One seal per craft, 300 a year, for the battery hatch under a floating drone.

The hatch is a nylon plate, 66 x 222 mm, that closes squarely against a flat plastic belly. The opening in the belly is 54 x 192 mm with 5 mm corner radii, centred on the plate. Two hand-tightened screws, on the long axis, pull the plate onto stops that leave a gap of 3.6 mm. Midway between the screws the plate bows, and the gap may grow to 4.5 mm. The stops begin 100.8 mm from the centre, at each end.

The plate is light, so the seal must not push hard. It has to hold out sea water at a depth of 1 m, which is 10 kPa, and survive many battery changes with sand about.

The gap varies by 0.9 mm, and that sets the thickness. A 6 mm strip is squeezed by 40 % at the stops and still by 25 % midway. A 4.5 mm strip would not be squeezed at all there.

I choose soft closed-cell EPDM sponge, which presses with about 25 kPa at a quarter's squeeze: 2.5 times the water's 10 kPa. At the stops' 40 % it presses about twice as hard, with 50 kPa. A ring 4 mm wide and about 500 mm long therefore pushes with at most 500 x 4 x 0.05 = 100 N, or 50 N a screw, which two hand screws manage. A firmer grade would bow the plate further and open the gap it should close.

The ring starts 0.5 mm outside the opening, so it does not hang over the edge. It ends 100.5 mm from the centre, just short of the stops, and 1.5 mm inside the plate's long edges. It is one closed piece without a joint, laser cut from self-adhesive sheet and stuck to the hatch, where it can be wiped and replaced.

The model, in CadQuery:

```python
"""Hatch seal. Pressed squarely against the outside of the belly, between the mouth and the thumb screws."""

import cadquery as cq

MOUTH_W, MOUTH_L, MOUTH_R = 54, 192, 5
SEAL_T = 6
SEAL_W = 4


def mouth_plug(margin):
    """The mouth's outline grown by a margin, as thick as the seal."""
    return (
        cq.Workplane("XY")
        .rect(MOUTH_W + 2 * margin, MOUTH_L + 2 * margin)
        .extrude(SEAL_T)
        .edges("|Z")
        .fillet(MOUTH_R + margin)
    )


result = mouth_plug(0.5 + SEAL_W).cut(mouth_plug(0.5))
```
